This quarter-turn latch holds a vacuum chamber's door against its seal until the pump takes over. Datum: the pivot's axis and the door's outer face.

- Pivot: shoulder screw, 8 mm, its head 7.2 off the door. Under the latch lies a thrust washer, 44 across and 1.5 thick; over it a wave washer needs 0.7.
- Stop pin: 6 mm, 14 above the pivot. It limits both ends of the turn.
- Keeper: bronze, to the right. Its lip starts 25.5 from the pivot, its back wall stands at 36.5, and the lip's underside is 6.5 off the door. From 2 above the pivot down to the lip's lower end, 17 below, the underside slopes 2 outward: this ramp draws the door in as the latch closes.
- Grip: M5 stud, 5 long.

Shut, the tongue points right; it opens clockwise, to point down. A window frame stands 105 left of the pivot.

Estimates, to be tested: 450 N at the keeper, and 6.8 N·m to close. The hand should need no more than 80 N. Yearly need: 40.

Thickness comes first: 7.2 − 1.5 − 0.7 leaves 5 mm, which also gives the grip's stud its full thread. The latch is one flat piece, so I laser-cut it from 304 plate. Stainless needs no coating that the keeper would rub off, and it slides well on bronze.

The tongue is 18 mm wide and ends 35 mm from the pivot. It reaches 9.5 mm under the lip and stays 1.5 mm short of the back wall. The washer supports it out to 22 mm, so even with the load at the tip, bending is 450 × 13 / (18 × 5²/6) = 78 MPa.

A 44 mm disc round the pivot holds the curved slot for the stop pin, with 4.9 mm of metal outside it.

The grip sits 90 mm from the pivot: 6.8/0.09 = 76 N. When the latch is shut the handle hangs down. When it is open the handle points left and ends 5 mm before the window frame.

The part in CadQuery (millimetres):

```python
"""Door latch, drawn shut: x points right, y up, z away from the door.

z = 0 is its underside, 1.5 off the door's outer face.
"""

from math import cos, radians, sin
import cadquery as cq

CATCH_PIN_R = 14
CATCH_PIN_D = 6
CATCH_T = 5
CATCH_D = 44
CATCH_GRIP = (0, -90)


def polar(r, angle):
    return r * cos(radians(angle)), r * sin(radians(angle))


def arc_slot(r, start, sweep_angle, width, height):
    inner, outer = r - width / 2, r + width / 2
    middle, end = start + sweep_angle / 2, start + sweep_angle
    return (
        cq.Workplane("XY")
        .moveTo(*polar(outer, start))
        .threePointArc(polar(outer, middle), polar(outer, end))
        .tangentArcPoint(polar(inner, end), relative=False)
        .threePointArc(polar(inner, middle), polar(inner, start))
        .tangentArcPoint(polar(outer, start), relative=False)
        .close()
        .extrude(height)
    )


def make_door_latch():
    tongue = (
        cq.Workplane("XY")
        .box(35, 18, CATCH_T, centered=(False, True, False))
        .edges("|Z")
        .fillet(5)
    )
    handle_length = 10 - CATCH_GRIP[1]
    handle = (
        cq.Workplane("XY", origin=(0, -handle_length, 0))
        .box(18, handle_length, CATCH_T, centered=(True, False, False))
        .edges("|Z")
        .fillet(8)
    )
    bores = (
        cq.Workplane("XY")
        .circle(8.2 / 2)
        .moveTo(*CATCH_GRIP)
        .circle(5 / 2)
        .extrude(CATCH_T)
    )
    return (
        cq.Workplane("XY")
        .circle(CATCH_D / 2)
        .extrude(CATCH_T)
        .union(tongue)
        .union(handle)
        .cut(bores)
        .cut(arc_slot(CATCH_PIN_R, 90.4, 89.2, CATCH_PIN_D + 0.2, CATCH_T))
    )


result = make_door_latch()
```
